We need the outer jaw that presses a pair of leaf springs onto a flat seat. The seat is 16 mm long along the leaves. At their upper end it is 22 mm wide, as the leaves are, and at their lower end 25 mm. Between jaw and seat lie two leaves with a spacer, 2.4 mm in all.

Two M4 × 12 socket screws, 11 mm apart on the seat's middle line, pass through the jaw into threads 8.5 mm deep. Each pulls with about 3,100 N.

The leaves bend at the seat's edge, 8 mm from the screws' line. When the machine is knocked they apply 430 N mm there, and in use about half that at 55 Hz. The jaw must hold right up to that edge without biting into the leaf. It works in a dry housing; 1,200 a year.

The jaw covers the leaves over the seat's whole length, 16 × 22 mm, so that the leaves' free length begins at the same line on both faces.

Holding the edge against 430 N mm takes 430 / 8 = 54 N there. The weakest section is across the two 4.5 mm holes: 13 mm wide and 3 mm thick, 19.5 mm³. The stress from that is 430 / 19.5 = 22 MPa. The screws' pull weighs more. The leaves and spacer back the jaw right below the heads, so the pull bends it little and passes through as pressure: 3,100 N on a ring 6.5 mm outside and 4.5 mm inside, 17.3 mm², is about 180 MPa. Mild steel S235 yields at 235 MPa, so it will do.

At 3 mm thick the jaw also leaves the screws 12 − 2.4 − 3 = 6.6 mm of thread, more than one and a half diameters, and they don't reach the bottom.

It is a flat laser-cut blank with 1 mm corners. Tumbling takes off the burr that would otherwise mark the leaf and start a crack. Zinc plating follows.

CAD program (CadQuery, mm):

```python
"""Clamp bar."""

import cadquery as cq

CLEAR = {3: 3.4, 4: 4.5, 5: 5.5}
CORNER_R = 1
DRIVE_W = 22
CLAMP_L = 16
CLAMP_T = 3
CLAMP_PITCH = 11
SIDES = (-1, 1)

result = (
    cq.Workplane("XY")
    .box(CLAMP_L, DRIVE_W, CLAMP_T, centered=(True, True, False))
    .edges("|Z")
    .fillet(CORNER_R)
    .faces(">Z")
    .workplane(origin=(0, 0, CLAMP_T))
    .pushPoints([(0, s * CLAMP_PITCH / 2) for s in SIDES])
    .hole(CLEAR[4])
)
```
